The hoist of our small lifting robot is a set of lazy tongs. At each outer knuckle two flat links cross, and this pin joins them. There are 16 in a robot, so 160 a year.

From the back: first the inner link, 3 mm sheet with a 6.00 mm bore, to which the pin should be fixed. Then the outer link, also 3 mm, with a brass bush whose bore is 4.00 mm and whose 0.8 mm flange lies between the links. It turns on the pin through about 95°. Either sheet may be 0.3 mm too thick.

Behind the inner link 3.5 mm is free, and 8 mm outside the outer one. The knuckle carries 29 N at most, square to the pin. Students must be able to take the joint apart from the outer side. It runs dry, indoors.

One end is fixed and the other is a bearing, so the pin gets two diameters. A 6.03 mm seat presses into the inner link from behind, up to an 8 mm head only 1 mm thick, well inside the 3.5 mm of room. After 3.1 mm it steps down to a 3.96 mm journal for the bush.

The 29 N acts about 2.4 mm beyond the step. That is 70 N mm on a 3.96 mm section, or 11 MPa.

For taking apart, a 3.2 mm groove holds a standard spring clip. It starts 7.5 mm from the head: two links at 3.3 mm, the 0.8 mm flange and 0.1 mm of float. Even the thickest sheet therefore turns freely. The tip ends 2 mm beyond the groove's start and is chamfered, so the bush drops on.

All of it is turned from 303 stainless bar, which cuts cleanly at this size and runs dry against brass without rusting.

The model, in build123d:

```python
"""Tong pin. Pressed into an inner link from behind; the outer link turns on it."""

from build123d import *

LEAD_IN = 0.3
PRESS = 0.03  # the pin's seat is this much over the inner link's reamed bore
PLAY = 0.04  # a pin is this much under its reamed bush
LAMINATE_OVER = 0.3  # phenolic sheet to IEC 60893 may be this much over its thickness
TONG_T = 3
TONG_PIN = 4
TONG_BUSH = 6
TONG_FLANGE = 8
TONG_LIP = 0.8
TONG_FLOAT = 0.1
STUD_SEAT, TONG_GROOVE = (5, 9), (3.2, 0.65)  # across and long; the groove takes a DIN 6799 clip


def outline(points, plane=Plane.XY):
    """A closed polygon as a sketch, whichever way round its points run."""
    area = sum(a[0] * b[1] - b[0] * a[1] for a, b in zip(points, points[1:] + points[:1]))
    with BuildSketch(plane) as sketch:
        Polygon(*(points if area > 0 else points[::-1]), align=None)
    return sketch.sketch


def turned(points):
    """Revolves an outline of (diameter, z) about Z."""
    revolve(outline([(d / 2, z) for d, z in points], Plane.XZ), Axis.Z)


PIN_HEAD = 1
SHAFT_END = 2
TONG_STACK = 2 * (TONG_T + LAMINATE_OVER) + TONG_LIP + TONG_FLOAT
TONG_GRIPS = {"tong_pin": TONG_STACK, "tong_stud": PIN_HEAD + TONG_LIP + TONG_STACK}


def tong_pivot_outline(name):
    """From the tip down: the journal, then the seat and head of a knuckle's pin, or the collar and shank of a crossing's stud."""
    d, tip = TONG_PIN - PLAY, TONG_GRIPS[name] + SHAFT_END
    journal = [(0, tip), (d - 2 * LEAD_IN, tip), (d, tip - LEAD_IN)]
    if name == "tong_pin":
        seat, step = TONG_BUSH + PRESS, TONG_T + TONG_FLOAT
        return journal + [(d, step), (seat - LEAD_IN, step), (seat, step - LEAD_IN), (seat, 0), (TONG_FLANGE, 0), (TONG_FLANGE, -PIN_HEAD), (0, -PIN_HEAD)]
    seat, end = STUD_SEAT[0] + 2 * PRESS, -STUD_SEAT[1]
    return journal + [(d, PIN_HEAD), (TONG_FLANGE, PIN_HEAD), (TONG_FLANGE, 0), (seat, 0), (seat, end + 1), (seat - 1, end), (0, end)]


name = "tong_pin"

groove, width = TONG_GROOVE
with BuildPart() as pivot:
    turned(tong_pivot_outline(name))
    with BuildSketch(Plane.XZ):
        with Locations((groove / 2, TONG_GRIPS[name])):
            Rectangle(TONG_PIN, width, align=Align.MIN)
    revolve(axis=Axis.Z, mode=Mode.SUBTRACT)

result = pivot.part
```
